Half-way along a robot's rear housing, the top beam needs tying to the base. Racks overhang the beam at the front and tend to lift its rear edge.
- Base and beam are 379 mm apart, with parallel faces.
- One M4 screw comes through each, on one vertical line 12 mm forward of the machine's rear plane and 23 mm left of its middle. They reach 12.5 mm in from below and 9.5 mm from above.
- Pull: up to 300 N.
- Room, forward of the rear plane: 2 to 23 mm, between the rear panel and a moving cable chain. Sideways: 5 to 65 mm left of the middle, but only to 43 mm in the top 5 mm, where an M5 bolt head hangs under the beam.
- Self-adhesive cable mounts, 10 mm square, go on the front face, from 133 mm above the base upward. The chain passes below them; its top is 103 mm above the base.
- Dry inside; 100 a year.

This is a tie with one screw at each end, so a length of flat bar is enough. I use 6061-T6, 30 × 20 mm, sawn to 379 mm and tapped in a jig.

The screws set the strength, not the bar: 300 N on an M4's 8.8 mm² is 34 MPa, while the bar itself sees about 0.5 MPa. Depth is limited by the cable chain. Twenty millimetres centred on the screw line runs from 2 to 22 mm, against the 23 mm available. The 30 mm width gives the cable mounts a broad flat face and leaves 3 mm to the right-hand limit.

Both ends have the same M4 thread, 16 mm deep, so the post can't go in upside down. Square ends matter most, as they set the beam's height here; they are sawn to match the end posts. Anodised, with the contact faces masked.

The part in build123d (millimetres):

```python
"""Middle post. The origin is on the screw line, at the base's top face; x points right, y to the rear and z up."""

from build123d import *

DECK = 22
BEAM_T = 15
BEAM_TOP = 416
POST_H = BEAM_TOP - BEAM_T - DECK
PROP_W = 30
PROP_T = 20
TOP = Plane.XY
CUT = Mode.SUBTRACT


def block(xs, ys, zs, mode=Mode.ADD):
    """A box between three pairs of limits."""
    with Locations((sum(xs) / 2, sum(ys) / 2, sum(zs) / 2)):
        Box(*(abs(b - a) for a, b in (xs, ys, zs)), mode=mode)


def boss(plane, d, start, end, at=((0, 0),), mode=Mode.ADD):
    """Cylinders at points of a plane, between two heights over it."""
    with BuildSketch(plane.offset(start)) as circles:
        with Locations(*at):
            Circle(d / 2)
    extrude(circles.sketch, end - start, dir=plane.z_dir, mode=mode)


def holes(plane, d, start, end, at=((0, 0),)):
    boss(plane, d, start, end, at, CUT)


with BuildPart() as post:
    block((-PROP_W / 2, PROP_W / 2), (-PROP_T / 2, PROP_T / 2), (0, POST_H))
    for ends in ((0, 16), (POST_H - 16, POST_H)):
        holes(TOP, 4, *ends)

result = post.part
```
